Design the swinging upper jaw of a pneumatic panel clamp. Datum: the axis of its shaft; with the clamp closed, the jaw points toward -x, and z is up.

- The shaft has a 15 mm square at each end, corner upward, from y ±24.9 to ±36. Separate caps 10 mm wide hold it from below, with M5 screws at x ±16.5, y ±30.
- Clamp housing, which the jaw must straddle: 40 mm wide above z = -23 and 48 below, its upper corners up to 71 mm from the axis. The arm swings 135 degrees over it.
- Contact pad, 16 mm wide, under a seat at z = 48: M6 screw at x -89, 5 mm dowels at x -100 and -78.
- Pads are exchanged often and must come back to the same place.
- Torque 120 N m, which is 984 N at the pad's nose at x = -122.
- 100 a year.

The arm must straddle the housing and grip both shaft ends, so it is a fork with two cheeks 10 mm thick, 50 mm apart inside. That clears the housing by 1 mm a side. The fork closes at x = -56; with the underside at z = 48 its inner edge passes about 73 mm from the axis, some 2 mm outside the housing's corners.

The tip narrows to 18 mm and is 20 mm deep. The worst section is where the cheeks turn down to the shaft: 984 N at 100 mm on two cheeks of 10 x 20 mm gives about 74 MPa. Aluminium would carry that too, but the dowels stay pressed in the arm and get knocked at every change of pads. Steel holds them more firmly, so I mill the arm from C45 and paint it. The two dowel holes are H7 within 0.02 mm. Each cheek takes the upper half of the square and stops 0.75 mm above the axis, so the caps pull up tight. There is one more screw hole at x = -67.

The model, in build123d:

```python
"""Front arm."""

import math
from build123d import *

G18 = 9.728  # air port G1/8
PITCH = {3: 0.5, 4: 0.7, 5: 0.8, 6: 1, 8: 1.25, 10: 1.5, G18: 0.907}
CORE = {4: 3.3, 5: 4.2, 6: 5, 8: 6.8, 10: 8.5, G18: 8.8}
CLEAR = {4: 4.5, 5: 5.5, 6: 6.6, 8: 9, 10: 11}
BACK = (0, 1, 0)
UP = (0, 0, 1)
SQUARE = 15
BODY_Y = 24
ARM_GAP, CAP_SCREW_X, ARM_CAP = 0.75, 16.5, (22, 10, 7, 14)  # cap: half length, width, ears, depth
ARM_EDGE = 1.5
FRONT_ARM = dict(inner=25, tip=9, neck=-72, flare=-64, crotch=-56,
                 side=[(22, ARM_GAP), (22, 46, 30), (-2, 68, 16), (-106, 68), (-106, 48), (-22, 48, 5.5), (-22, ARM_GAP)])
BLOCK_X = -89
BLOCK_PITCH = 11


def outline(points, plane=Plane.XY):
    """A polygon; a third number rounds that corner."""
    with BuildSketch(plane) as sketch:
        Polygon(*[p[:2] for p in points], align=None)
        for p in points:
            if len(p) == 3:
                fillet(sketch.vertices().sort_by_distance((p[0], p[1], 0))[0], p[2])
    return sketch.sketch


def along_y(points, y0, y1, mode=Mode.ADD):
    extrude(outline(points, Plane.XZ.offset(-min(y0, y1))), abs(y1 - y0), dir=BACK, mode=mode)


def along_z(points, z0, z1, mode=Mode.ADD):
    extrude(outline(points, Plane.XY.offset(min(z0, z1))), abs(z1 - z0), dir=UP, mode=mode)


def aim(point, way, x=None):
    """The place at a point whose z runs along a way."""
    return Plane(point, x_dir=x, z_dir=way).location


def holes(points, way, *steps, point=False, lead=0):
    """Holes into the piece along a way: steps of (diameter, depth); point leaves the drill's cone."""
    top, profile = 0, [(0, 0)]
    for d, depth in steps:
        profile += [(d / 2 + lead, 0), (d / 2, lead)] if lead and not top else [(d / 2, top)]
        profile.append((d / 2, depth))
        top = depth
    profile.append((0, top + point * steps[-1][0] / 2 / math.tan(math.radians(59))))
    drill = Solid.revolve(outline(profile, Plane.XZ).face(), 360, Axis.Z)
    with Locations(*[aim(p, way) for p in points]):
        add(drill, mode=Mode.SUBTRACT)


def tapped(points, way, d, depth):
    holes(points, way, (d, depth), (CORE[d], depth + 2 * PITCH[d]), point=True)


def corners(x, y, z):
    return [(i * x, j * y, z) for i in (-1, 1) for j in (-1, 1)]


def polar(r, angle):
    return r * math.cos(math.radians(angle)), r * math.sin(math.radians(angle))


def block_holes(x):
    return {x - BLOCK_PITCH: 5, x: CLEAR[6], x + BLOCK_PITCH: 5}


def square_seat():
    with BuildSketch(Plane.XZ) as seat:
        Rectangle(SQUARE, SQUARE, rotation=45)
    extrude(seat.sketch, 2 * BODY_Y, both=True, mode=Mode.SUBTRACT)


def cheek_y(kind):
    return kind["inner"] + ARM_CAP[1] / 2


def belt(circles, grow):
    """The outline drawn tight round circles (x, y, radius), which are listed anticlockwise."""
    legs = []
    for (x0, y0, r0), (x1, y1, r1) in zip(circles, circles[1:] + circles[:1]):
        legs.append(math.degrees(math.atan2(y1 - y0, x1 - x0) - math.acos((r0 - r1) / math.hypot(x1 - x0, y1 - y0))))
    with BuildSketch() as sketch:
        with BuildLine():
            for k, (x, y, r) in enumerate(circles):
                CenterArc((x, y), r + grow, legs[k - 1], (legs[k] - legs[k - 1]) % 360)
                u, v, s = circles[(k + 1) % len(circles)]
                Line(Vector(x, y) + polar(r + grow, legs[k]), Vector(u, v) + polar(s + grow, legs[k]))
        make_face()
    return sketch.sketch


kind = FRONT_ARM
tip_holes = {**block_holes(BLOCK_X), BLOCK_X + 2 * BLOCK_PITCH: CLEAR[6]}
eye = None

inner, outer, tip = kind["inner"], kind["inner"] + ARM_CAP[1], kind["tip"]
with BuildPart() as arm:
    along_y(kind["side"], -outer, outer)
    fillet([e for e in arm.edges() if abs(e.center().Y) > outer - 0.01 and e.center().Z > ARM_GAP + 1 and e.center().X > kind["side"][3][0] + 1], ARM_EDGE)
    for side in (-1, 1):
        along_z([(-150, side * tip), (kind["neck"], side * tip, 9), (kind["flare"], side * outer), (-150, side * outer)], 0, 70, Mode.SUBTRACT)
    along_z([(kind["crotch"], -inner, 9), (30, -inner), (30, inner), (kind["crotch"], inner, 9)], 0, 70, Mode.SUBTRACT)
    square_seat()
    tapped(corners(CAP_SCREW_X, cheek_y(kind), ARM_GAP), UP, 5, 11)
    for x, d in tip_holes.items():
        holes([(x, 0, 0)], UP, (d, 70))
    if eye:
        extrude(Plane.XZ * belt(eye, 0), outer, both=True, mode=Mode.SUBTRACT)
        chamfer([e for f in arm.faces().filter_by(Axis.Y) if abs(f.center().Y) > outer - 0.01 for e in f.inner_wires().edges()], 1)

result = arm.part
```
